The top cover of our shuttle launcher also holds the shuttle tube and the folded tripod. Datum: the tube's axis, x forward, z from the floor.

- Frame bridge below, top at z 360: M4 from above at (−98.5, ±28.6) and (−148, 0). Its rear flange stands up to z 389, at x −161.5 to −159.5 and y ±41.
- Tube: 72 mm outside, 600 mm long, lifted out by hand. The lowest shuttle must hang with its cork's tip at z 319 until jaws pull it through from below. Its skirt grows from 22 mm at 25 mm above the tip to 65 mm at 88 mm.
- Tripod, 24 N: four round feet of 43 mm, one at x −115 and three 47 mm round it at 0°, 120° and 240°. Their undersides stand at z 393. It mustn't tip out while rolling.
- Side covers end at z 330.
- Handle bracket: two round feet, 15.5 mm, reach the bridge from behind at y ±32, z 376.
- Jaws work below the tube and need the front open.

2,000 a year, indoors.

Tube seat, tripod pocket and cover belong in one ABS moulding, which fixes their distances and saves joints. The walls are 2.5 mm, also in the two wedges that widen the lower edge over the side covers, between x −75 and −42. Solid wedges would be about 6 mm thick and leave sink marks, so these are hollowed from below.

The tube stands 28.5 mm deep in a collar, on a 0.5 mm land that keeps it clear of the round corner. Under it the opening is 54.8 mm. That is the skirt's diameter 73 mm above the cork's tip, so the lowest shuttle hangs with its tip at z 392 − 73 = 319, and the feathers must yield when it is pulled.

The pocket is a three-lobed hollow, 22 mm deep. In its middle a ring of 43.3 mm bore surrounds the centre foot and keeps the tripod from tipping out. Three hollow towers reach 33 mm down from the pocket's floor to the bridge, so the tripod's weight goes straight into the frame and the screws lie hidden beneath it.

The front is cut away for the jaws. Two 17 mm ports in the back wall, formed by side cores, let the bracket's feet through.

The part in build123d (millimetres):

```python
"""Deck."""

import functools
from math import acos, atan2, cos, degrees, radians, sin, tan
from build123d import *

WALL, DRAFT = 2.5, 1  # of the mouldings
COVE = WALL / 2  # the radius of their inside corners
M4_CLEAR = 4.5
SIDES = (-1, 1)  # right, left
CORK_L = 25
SKIRT_D = 65
QUILL_D = 22
SHUTTLE_L = 88
CORK_Z = 319
TUBE_D = 72
DECK_PLAN = [(0, 0, 53), (-45, 0, 68), (-121, 42, 41), (-121, -42, 41), (-45, 0, 68)]
DECK_LOW, DECK_TOP, DECK_LEAN, DECK_BEVEL = 331.5, 392, 4.5, 5
SWEEP_X, SWEEP_R = -62, 125
BAY = [(-30, 320), (80, 320), (80, 378), (-27, 360, 10)]
HOOD = [(-92, 330), (-42, 330), (-44, 341)]
SEAT_TOP, POCKET_TOP, POCKET_FLOOR, POCKET_R = 421, 415, 393, 25.5
TOWER_R, TOWER_D, TUBE_Z = 33, 14, DECK_TOP + 0.5
BRACKET_HIGH = 366
BRACKET_SCREW = (32, 10)
TRIPOD_X, LEG_R, LEG_ANGLES = -115, 47, (0, 120, 240)
CAP_D = 43
BRIDGE_TOP = 360


def polar(r, angle, u=0, v=0):
    return u + r * cos(radians(angle)), v + r * sin(radians(angle))


def slope(height, angle=DRAFT):
    return height * tan(radians(angle))


def at_y(y):
    """Sketch plane (x, z) that looks to -y."""
    return Plane.XZ.offset(-y)


def at_z(z):
    return Plane.XY.offset(z)


def outline(corners):
    """A flat shape through corners (u, v), or (u, v, radius) where they are rounded."""
    with BuildSketch() as shape:
        Polygon(*[c[:2] for c in corners], align=None)
        for u, v, r in (c for c in corners if len(c) == 3):
            fillet(shape.vertices().sort_by_distance((u, v, 0))[0], r)
    return shape.sketch


def patch(u0, u1, v0, v1, r=0):
    return outline([(u, v, r) if r else (u, v) for u, v in ((u0, v0), (u1, v0), (u1, v1), (u0, v1))])


def belt(circles, less=0):
    """The shape inside a belt laid anticlockwise round circles (u, v, radius); a negative radius makes a hollow. less moves it inward."""
    rings, spans = [(Vector(u, v), r - less) for u, v, r in circles], []
    for (a, ra), (b, rb) in zip(rings, rings[1:] + rings[:1]):
        out = Vector(*polar(1, degrees(atan2((b - a).Y, (b - a).X) - acos((ra - rb) / (b - a).length))))
        spans.append((a + out * ra, b + out * rb))
    with BuildSketch() as shape:
        with BuildLine():
            for (start, end), (onward, _) in zip(spans, spans[1:] + spans[:1]):
                Line(start, end)
                if (onward - end).length > 1e-6:
                    TangentArc(end, onward, tangent=end - start)
        make_face()
    return shape.sketch


def between(low, high):
    """The solid with straight sides between two placed shapes."""
    return Solid.make_loft([low.face().outer_wire(), high.face().outer_wire()], ruled=True)


def drafted(circles, z0, z1, less=0, angle=DRAFT):
    """A belt shape at z0 that narrows toward z1."""
    return between(at_z(z0) * belt(circles, less), at_z(z1) * belt(circles, less + slope(abs(z1 - z0), angle)))


def blunt(solid, way, r=COVE):
    """A solid with the rim of its end toward way rounded: the room that leaves a moulding round inside corners."""
    return solid.fillet(r, solid.faces().sort_by(Axis((0, 0, 0), way))[-1].edges())


def roots(shape, z, *radii):
    """The level arcs of a shape at height z that have one of these radii."""
    return [e for e in shape.edges().filter_by(GeomType.CIRCLE) if abs(e.arc_center.Z - z) < 0.01 and any(abs(e.radius - r) < 0.2 for r in radii)]


def peg(at, way, length, d, draft=0):
    """A round boss or hole from a point along a direction, narrowing by its draft."""
    plane = Plane(at, z_dir=way)
    return Solid.make_cone(d / 2, d / 2 - slope(length, draft), length, plane) if draft else Solid.make_cylinder(d / 2, length, plane)


def lathe(points):
    """The solid of a profile (radius, z) turned about z."""
    return Solid.revolve((Plane.XZ * outline(points)).face(), 360, Axis.Z)


X, Y, Z = Vector(1, 0, 0), Vector(0, 1, 0), Vector(0, 0, 1)
LEG_AT = [polar(LEG_R, a, TRIPOD_X) for a in LEG_ANGLES]
TOWER_AT = [polar(TOWER_R, a + 60, TRIPOD_X) for a in LEG_ANGLES]


def skirt_radius(height):
    return (QUILL_D + (SKIRT_D - QUILL_D) * (height - CORK_L) / (SHUTTLE_L - CORK_L)) / 2


def pocket_plan():
    return [(x, y, POCKET_R) for x, y in LEG_AT]


@functools.cache
def deck_body(wall=0):
    """The deck's outer shape, without the tube's collar and with the pocket still filled; with a wall, the room under it."""
    low, top = DECK_LOW - 2 * bool(wall), DECK_TOP - wall
    with BuildPart() as body:
        add(drafted(DECK_PLAN, low, DECK_TOP + 5, wall - slope(DECK_LOW - low, DECK_LEAN), DECK_LEAN))
        with BuildSketch(Plane.XZ):
            with Locations((SWEEP_X, DECK_TOP - SWEEP_R)):
                Circle(SWEEP_R - wall)
            add(patch(SWEEP_X, 80, DECK_TOP - SWEEP_R, top))
        extrude(amount=100, both=True, mode=Mode.INTERSECT)
        crown = body.faces().filter_by(lambda f: f.normal_at().Z > 0.5)
        rim = [e for e in crown.edges() if abs(e.center().Y) > 1 or abs(e.center().X - SWEEP_X) > 1]
        if wall == WALL:
            fillet(rim, DECK_BEVEL + 1)
        else:
            chamfer(rim, DECK_BEVEL - 0.6 * wall)
        pocket = drafted(pocket_plan(), low, POCKET_FLOOR - wall if wall else POCKET_TOP, wall - slope(POCKET_TOP - low))
        add(blunt(pocket, Z) if wall else pocket)
        if not wall:
            fillet(body.edges(Select.NEW).filter_by_position(Axis.Z, DECK_LOW + 15, DECK_TOP + 1), COVE)
        foot, crest = 75 - 0.7 * wall, 69 - 1.2 * wall  # half widths of the wedges over the side covers; the room reaches into them, so that they don't sink
        add(between(at_z(low) * patch(HOOD[0][0], HOOD[1][0] - 0.9 * wall, -foot, foot), at_z(HOOD[2][1]) * patch(HOOD[2][0] - 1 - wall, HOOD[2][0] - wall, -crest, crest)))
    return body.part


def deck_bay():
    return Solid.extrude((at_y(100) * outline(BAY)).face(), Y * -200)


def deck_tower(at, less=0):
    return peg((*at, POCKET_FLOOR), -Z, POCKET_FLOOR - BRIDGE_TOP - less, TOWER_D - 2 * less, DRAFT)


def deck_ports(out=0):
    """The holes in the back wall through which the upper handle bracket reaches the bridge."""
    return [peg((-170 - out, side * BRACKET_SCREW[0], BRACKET_HIGH + BRACKET_SCREW[1]), X, 15 + out, 17 + 2 * slope(out), DRAFT) for side in SIDES]


seat = TUBE_D / 2 + 0.3
with BuildPart() as deck:
    add(deck_body())
    add(deck_body(WALL), mode=Mode.SUBTRACT)
    add(deck_bay(), mode=Mode.SUBTRACT)
    add(peg((0, 0, DECK_TOP), Z, SEAT_TOP - DECK_TOP, 2 * (seat + 2.8), DRAFT))
    add(peg((0, 0, DECK_TOP), Z, SEAT_TOP, 2 * seat, -0.6), mode=Mode.SUBTRACT)
    add(peg((0, 0, DECK_TOP), -Z, 2 * WALL, 2 * skirt_radius(DECK_TOP - CORK_Z)), mode=Mode.SUBTRACT)  # the lip that holds the stack
    add(blunt(drafted(pocket_plan(), POCKET_TOP, POCKET_FLOOR, WALL - 0.3), -Z), mode=Mode.SUBTRACT)
    add(peg((TRIPOD_X, 0, POCKET_FLOOR), Z, POCKET_TOP - POCKET_FLOOR, CAP_D + 5, 0.6))  # socket for the column's foot, too deep for it to tip out
    add(peg((TRIPOD_X, 0, POCKET_FLOOR), Z, POCKET_TOP - POCKET_FLOOR, CAP_D + 0.3, -0.6), mode=Mode.SUBTRACT)
    add([deck_tower(at) for at in TOWER_AT])
    fillet(roots(deck, DECK_TOP, seat, seat + 2.8) + roots(deck, POCKET_FLOOR, CAP_D / 2 + 2.5, CAP_D / 2) + roots(deck, POCKET_FLOOR - WALL, TOWER_D / 2), COVE)
    add(lathe([(seat - 5, DECK_TOP), (seat - 0.9, DECK_TOP), (seat - 1.6, TUBE_Z), (seat - 4, TUBE_Z)]))  # the tube stands on this land, clear of the seat's round corner
    add([deck_tower(at, WALL) for at in TOWER_AT], mode=Mode.SUBTRACT)
    add([peg((*at, BRIDGE_TOP), Z, WALL, M4_CLEAR) for at in TOWER_AT] + deck_ports(), mode=Mode.SUBTRACT)

result = deck.part
```
